Design the joint between a drone's landing leg and the cross tube that stops the legs from spreading. The leg is a 28 mm tube that runs through. The cross tube is 20 mm, ends 18 mm from the leg's axis and meets it 5.98° off square at the front legs and 5.65° at the rear. It has a 4.5 mm hole straight through, 50 mm from the leg's axis and square to the plane of the two tubes. In a hard landing the cross tube pulls with about 200 N. The joint must slide along the leg during assembly and then hold by grip alone, since the leg may not be drilled there. It lives outdoors among mud and fertiliser. The product has four, all alike, so 120,000 are made a year.

Gripping two tubes without drilling the leg calls for a clamp, and at 120,000 a year a die casting in A380 suits it. The body wraps round the leg for 60 mm and reaches 60 mm from the leg's axis along the cross tube, with walls of about 3 mm round both.

One slit, 2 to 3 mm wide, lies in the plane of the two tubes. It opens the leg's collar on its inner side and runs on along the cross tube, so both are squeezed by the same two jaws. Two M4 screws sit close beside the leg, above and below the cross tube. A third passes through the cross tube's hole and takes the 200 N pull positively.

Hexagonal pockets on the back hold the first two nuts, so one key tightens those screws. Slides form the rough bores and the slit. The bores are then drilled to 28.2 and 20.2 mm, the leg's at a lean of 5.8°, about midway between front and rear. That leaves a cross tube at most 0.18° askew, or 0.13 mm over the 42 mm that lie in the clamp, and the 0.2 mm of play in its bore takes that up.

CAD program (build123d, mm):

```python
"""Tee clamp. Wraps round the leg and is slit along the cross tube; two of its three nuts lie in pockets on its back."""

import functools
import math
from collections import namedtuple
from build123d import *

X, Y, Z = Vector(1, 0, 0), Vector(0, 1, 0), Vector(0, 0, 1)
SIDES = (1, -1)
PITCH = {2.5: 0.45, 3: 0.5, 4: 0.7, 5: 0.8, 6: 1, 8: 1.25, 12: 1.75}
DRAFT, MOULD_DRAFT = 1.5, 1
LEG_D = 28
LEG_LEAN = 6
CROSS_D = 20
TEE_H, TEE_REACH, TEE_WALL, TEE_SLIT = 60, 60, 3, 3
TEE_WEB = [(-10, -29), (-24, -29), (-44, -11), (-44, 11), (-28, 27), (-15, 27)]
TEE_SCREWS = [(-19, -22, 6.5), (-23.5, 20, 6.5), (-50, 0, 14)]  # toward the leg, up, height of the boss
Drilled = namedtuple("Drilled", "at way d depth kind", defaults=["through"])  # kind: through, ream, tap (through), blind tap, pocket


def tan(degrees):
    return math.tan(math.radians(degrees))


def polar(r, count, start=0):
    return [(r * math.cos(a := math.radians(start + 360 * k / count)), r * math.sin(a)) for k in range(count)]


def rod(at, way, d, length, draft=0):
    """A cylinder, or with draft a cone that narrows along its way."""
    base = Plane(Vector(at), z_dir=Vector(way))
    return Solid.make_cone(d / 2, d / 2 - length * tan(draft), length, base) if draft else Solid.make_cylinder(d / 2, length, base)


def join(*solids):
    add(list(solids))


def cut(*solids):
    add(list(solids), mode=Mode.SUBTRACT)


def outline(points, plane=Plane.XY, radius=0):
    """A polygon on a plane; a third number rounds that corner, radius rounds the others."""
    turn = sum(a[0] * b[1] - a[1] * b[0] for a, b in zip(points, [*points[1:], points[0]]))
    with BuildSketch(plane) as sketch:
        Polygon(*[p[:2] for p in points[::1 if turn > 0 else -1]], align=None)
        for p in points:
            if r := p[2] if len(p) > 2 else radius:
                fillet(sketch.vertices().sort_by_distance(p[:2])[0], r)
    return sketch.sketch


def oblong(w, h, at=(0, 0)):
    return [(at[0] + i * w / 2, at[1] + j * h / 2) for i, j in ((-1, -1), (1, -1), (1, 1), (-1, 1))]


def pad(points, plane, height, draft=0, radius=0, mode=Mode.ADD, both_ways=False):
    return extrude(outline(points, plane, radius), height, taper=draft, both=both_ways, mode=mode)


def pocket(points, plane, depth, draft=0, radius=0, both_ways=False):
    return pad(points, plane, depth, draft, radius, Mode.SUBTRACT, both_ways)


def level(z):
    return Plane.XY.offset(z)


def tap_drill(hole):
    """Diameter and full depth of the drill that goes before a tap."""
    return hole.d - PITCH[hole.d], full_depth(hole) + 2 * PITCH[hole.d]


def full_depth(hole):
    """A tap runs two pitches past a through hole."""
    return hole.depth + (2 * PITCH[hole.d] if hole.kind == "tap" else 0)


def drill(holes):
    tools = []
    for hole in holes:
        at, way, lead = Vector(hole.at), Vector(hole.way).normalized(), hole.d / 4
        tools.append(rod(at - way * lead, way, hole.d, full_depth(hole) + lead))
        if hole.kind in ("tap", "blind tap", "pocket"):
            d, depth = (hole.d, hole.depth) if hole.kind == "pocket" else tap_drill(hole)
            tools[-1] = tools[-1].fuse(rod(at, way, d, depth), Solid.make_cone(d / 2, 0, 0.3 * d, Plane(at + way * depth, z_dir=way)))
    cut(*tools)


TEE_LEG = Vector(-tan(LEG_LEAN - 0.2), 1, 0).normalized()
NUT_POCKET = 2.5


def tee_cores():
    """The two halves of the leg's rough bore, and the cross tube's bore with the slit."""
    with BuildPart(mode=Mode.PRIVATE) as slit:
        pad(oblong(TEE_H + 16, TEE_SLIT - 1), Plane.YZ.offset(-6), -TEE_REACH, -0.55)
        join(rod((-6, 0, 0), -X, CROSS_D - 1.4, TEE_REACH, -0.55))
    return [*(rod((TEE_LEG.X * side * TEE_H / 4, 0, 0), Y * side, LEG_D - 4, TEE_H, -0.55) for side in SIDES), slit.part]


@functools.cache
def tee_casting():
    with BuildPart() as tee:
        join(rod(TEE_LEG * -TEE_H / 2, TEE_LEG, LEG_D + 2 * TEE_WALL, TEE_H), rod((0, 0, 0), -X, CROSS_D + 2 * TEE_WALL, TEE_REACH))
        pad(TEE_WEB, Plane.XY, TEE_SLIT / 2 + TEE_WALL, 3, both_ways=True)
        join(*(rod((x, y, 0), way, 12.5, h, DRAFT) for x, y, h in TEE_SCREWS for way in (Z, -Z)))
        cut(*tee_cores())
        for x, y, h in TEE_SCREWS[:2]:
            pocket([(x + u, y + v) for u, v in polar(4.2, 6)], level(NUT_POCKET - h), -15, -MOULD_DRAFT)
            cut(rod((x, y, h), Z, 7.4, 12, -MOULD_DRAFT))
    return tee.part


TEE_HOLES = [Drilled(TEE_LEG * TEE_H / 2, -TEE_LEG, LEG_D + 0.2, TEE_H), Drilled((-TEE_REACH, 0, 0), X, CROSS_D + 0.2, TEE_REACH - 6),
             *(Drilled((x, y, h + 4), -Z, 4.5, 2 * h + 4) for x, y, h in TEE_SCREWS)]

with BuildPart() as tee:
    add(tee_casting())
    drill(TEE_HOLES)

result = tee.part
```
